An electronics cabinet hangs by its roof from four rubber mounts under a vehicle. Design that roof, 30 a year. Datum: middle of the cabinet's front at its underside; x along, y inward, z up.

The roof's top is at z = 1,020. It fits between end sheets with inner faces at x = ±802 and covers the rear sheet, whose outer face is at y = 830. M16 bolts come at x = ±665, y = 65 and 765; a 6 mm angle is welded on top along each pair. An earth strap from the vehicle lands on top at x = -50, y = 130. Allow 450 kg for everything that hangs.

Four cable entries for 90 mm holes sit at y = 530, x = -100, 50, 200 and 350. In front, the doors' foam seal presses on a band from z = 900 to 925. M6 screws pass at z = 937, x = -57, -20 and 57, into a post behind. Damp, salty air.

Each mount carries about 450 × 9.81 / 4 = 1.1 kN. The angles on top take the bending between the bolts, so 3 mm DC01 is enough for the roof itself. Four 17.5 mm holes let the bolts clamp roof and angle together.

The rubber mounts insulate the cabinet, and a plain roof would have nothing to fix the earth strap to. So an M8 x 25 weld stud stands on top at x = -50, y = 130; keep the powder off it and off a 20 mm circle round it, and grease the joint against the salt.

The front edge is bent down 120 mm, to z = 900. That is just where the seal's band ends, so the foam has metal behind its full width, and the same lip stiffens the long front edge. Three 6.6 mm holes in it pass the M6 screws to the post.

Making roof and lip from one sheet keeps a seam away from the front edge, where water would find it. The bend has an inside radius of 5 mm. The piece is 1,604 mm long, to fit between the end sheets.

The cable holes are 150 mm apart, which leaves 60 mm of sheet between them. Laser and one bend make the shape, and the stud is welded on next; powder coating follows when the case is welded.

The model, in CadQuery:

```python
"""Control roof."""

import cadquery as cq

SHEET_T = 3
LIP_HIGH = 120
CASE_R = 5
DOOR_LOW = 30
DOOR_H = 930
LATCH_IN = (55, 23)
GROMMET_Y = 530
GROMMET_HOLE = 90
MOUNT_IN = 65
EARTH_AT, EARTH_STUD_D, EARTH_STUD_L = (-50, 130), 8, 25  # M8 weld stud for the earth strap; no powder on it or on a 20 mm circle round it
CLEAR = {6: 6.6, 16: 17.5}

# length, depth, height; hanger: middle, length, slots, mounts apart; cable holes
h = dict(l=1610, d=830, h=1020, hanger=(0, 1100, 5, 1330), grommets=[-100, 50, 200, 350])

LATCH_Z = DOOR_LOW + DOOR_H - LATCH_IN[1]
MULLION_TAPS = [(x, LATCH_Z) for x in (-20, -LATCH_IN[0] - 2, LATCH_IN[0] + 2)]  # its own screws, and the latches of two doors

# bent sheet: the top and the front lip
roof = (
    cq.Workplane("YZ")
    .polyline([
        (h["d"], h["h"]),
        (0, h["h"]),
        (0, h["h"] - LIP_HIGH),
        (SHEET_T, h["h"] - LIP_HIGH),
        (SHEET_T, h["h"] - SHEET_T),
        (h["d"], h["h"] - SHEET_T),
    ])
    .close()
    .extrude(h["l"] / 2 - SHEET_T, both=True)
)
roof = roof.edges(cq.selectors.NearestToPointSelector((0, 0, h["h"]))).fillet(CASE_R + SHEET_T)
roof = roof.edges(cq.selectors.NearestToPointSelector((0, SHEET_T, h["h"] - SHEET_T))).fillet(CASE_R)

# mounts, cable holes and earth stud on the top
roof = (
    roof.copyWorkplane(cq.Workplane("XY", origin=(0, 0, h["h"])))
    .pushPoints([
        (h["hanger"][0] + sx * h["hanger"][3] / 2, y)
        for sx in (-1, 1)
        for y in (MOUNT_IN, h["d"] - MOUNT_IN)
    ])
    .hole(CLEAR[16], 2 * SHEET_T)
    .pushPoints([(x, GROMMET_Y) for x in h["grommets"]])
    .hole(GROMMET_HOLE, 2 * SHEET_T)
    .moveTo(*EARTH_AT)
    .circle(EARTH_STUD_D / 2)
    .extrude(EARTH_STUD_L)
)

# mullion and latch holes in the lip
roof = (
    roof.copyWorkplane(cq.Workplane("XZ"))
    .pushPoints(MULLION_TAPS)
    .hole(CLEAR[6], 2 * SHEET_T)
)

result = roof
```
